Behind a robot's front cover, a 40 g infrared sensor needs a firm seat, and the cover's top needs steadying so that it doesn't drum; the cover's own skirt carries its weight and any push. The datum is on the base plate's top, on the centreline, at the sensor's back face: the plate has M4 threads 25 to each side and 15 behind, the sensor (72 wide, 26 high) is centred 26 up with M3 threads 28 to each side and its lead leaving from the middle of its back, and the cover's top has its underside 101 up, with M4 screws from above at 71 to each side and 18 ahead. A lidar's hanger fills the space between, out to 51 each side from 77 up, and the inside of the cover's front wall is 26 ahead; 600 are needed a year, in disinfectant mist.

Both jobs are light, so one sheet of 1.5 mm DC01 does them, laser-cut, folded twice and powder-coated.

The foot is 70 wide and folds back 24 to reach the base plate's threads. The upright behind the sensor is 42 high, with two 3.4 holes for its screws and a 14 mm hole for its lead.

From there two arms, 16 wide, rise to the cover. Their inner edges are 63 from the middle, which clears the lidar's hanger by 12 on each side. At the top each arm folds forward into a tab 25 long, under the cover's screw. The tabs have 5.4 holes for pressed-in M4 nuts, since nobody can hold a loose nut there once the cover is on. These holes are centred 7 from the tabs' ends, since an M4 clinch nut needs 6.9 to keep the edge from bulging; tabs of 24.5 would fall 0.4 short of that. At 25 they still clear the cover's front wall by 1.

The foot and tabs fold opposite ways, since their screws lie behind and ahead of the upright.

CAD program (FreeCAD, mm):

```python
"""Sensor bracket. Its two arms pass the lidar, and prop the front cover's nose."""

import math
import FreeCAD as App
import Part
from FreeCAD import Vector

SIDES = (1, -1)
CLEAR = {3: 3.4, 4: 4.5, 5: 5.5, 6: 6.6}  # clearance holes
CLINCH_HOLE = {3: 4.2, 4: 5.4, 5: 6.4, 6: 8.7}
SHEET = 1.5
BEND_R = 1.5


def pair(x, y):
    return [(i * x, y) for i in SIDES]


def moved(points, by):
    return [(x + by[0], y + by[1]) for x, y in points]


LOWER_TOP = 203
PLATE_Z = 94
PLATE_T = 4
PLATE_TOP = PLATE_Z + PLATE_T
TOP_T = 4
NOSE_SCREWS = pair(71, -338)
WINDOW_Z = 124
SENSOR_Y = -320
SENSOR_SCREW_X = 28
SENSOR_BRACKET, SENSOR_FOOT_SCREWS, NOSE_TAB = (70, 24, 42), pair(25, 15), (16, 25)  # the tabs end 7 from their clinch nuts' centres, which need 6.9


def front(y):
    """Seen from the front: x across, z up; it faces -y."""
    return App.Placement(Vector(0, y, 0), App.Rotation(Vector(1, 0, 0), 90))


def side(x):
    """Seen from the right: y across, z up; it faces +x."""
    return App.Placement(Vector(x, 0, 0), App.Rotation(Vector(1, 1, 1), 120))


def outline(corners):
    """A polygon; a third number rounds that corner."""
    points = [Vector(c[0], c[1], 0) for c in corners]
    arcs, ends = [], []
    for i, (c, p) in enumerate(zip(corners, points)):
        if len(c) == 2:
            ends.append((p, p))
            arcs.append(None)
            continue
        r = c[2]
        u = (points[i - 1] - p).normalize()
        v = (points[(i + 1) % len(points)] - p).normalize()
        half_angle = u.getAngle(v) / 2
        reach = r / math.tan(half_angle)
        start, end = p + u * reach, p + v * reach
        middle = p + (u + v).normalize() * (r / math.sin(half_angle) - r)
        ends.append((start, end))
        arcs.append(Part.Arc(start, middle, end).toShape())
    edges = []
    for i, arc in enumerate(arcs):
        if arc:
            edges.append(arc)
        edges.append(Part.LineSegment(ends[i][1], ends[(i + 1) % len(ends)][0]).toShape())
    return Part.Face(Part.Wire(edges))


def strip(points, t, r):
    """The section of bent sheet: one face runs through the points, the metal lies to its left, r is the inside radius."""
    points = [Vector(x, y, 0) for x, y in points]
    ways = [(b - a).normalize() for a, b in zip(points, points[1:])]
    lefts = [Vector(-w.y, w.x, 0) for w in ways]
    first, last = points[0] + lefts[0] * t, points[-1] + lefts[-1] * t
    near, far = [(points[0].x, points[0].y)], [(first.x, first.y)]
    for point, a, b in zip(points[1:-1], lefts, lefts[1:]):
        radii = (r + t, r) if a.cross(b).z > 0 else (r, r + t)
        across = point + (a + b) * (t / (1 + a.dot(b)))
        near.append((point.x, point.y, radii[0]))
        far.append((across.x, across.y, radii[1]))
    return outline([*near, (points[-1].x, points[-1].y), (last.x, last.y), *far[::-1]])


(w, foot, h), (arm, tab), top = SENSOR_BRACKET, NOSE_TAB, LOWER_TOP - TOP_T - PLATE_TOP
inner, outer = NOSE_SCREWS[0][0] - arm / 2, NOSE_SCREWS[0][0] + arm / 2
half = [(w / 2, 0), (w / 2, 10), (outer, h, 6), (outer, top), (inner, top), (inner, h + 12, 6), (inner - 16, h, 6)]

section = strip([(-tab, top - SHEET), (0, top - SHEET), (0, 0), (foot, 0)], SHEET, BEND_R)
section.Placement = side(-outer)
sheet = section.extrude(Vector(2 * outer, 0, 0))

shape = outline([*half, *[(-c[0], *c[1:]) for c in half[::-1]]])
shape.Placement = front(tab + foot)
bracket = sheet.common(shape.extrude(Vector(0, -2 * (tab + foot), 0)))

holes = []
for x, y in moved(NOSE_SCREWS, (0, -SENSOR_Y)):
    holes.append(Part.makeCylinder(CLINCH_HOLE[4] / 2, SHEET, Vector(x, y, top - SHEET)))
for x, y in SENSOR_FOOT_SCREWS:
    holes.append(Part.makeCylinder(CLEAR[4] / 2, SHEET, Vector(x, y, 0)))
for x, z in pair(SENSOR_SCREW_X, WINDOW_Z - PLATE_TOP):
    holes.append(Part.makeCylinder(CLEAR[3] / 2, SHEET, Vector(x, 0, z), Vector(0, 1, 0)))
holes.append(Part.makeCylinder(14 / 2, SHEET, Vector(0, 0, WINDOW_Z - PLATE_TOP), Vector(0, 1, 0)))

result = bracket.cut(holes).removeSplitter()
Part.show(result)
```
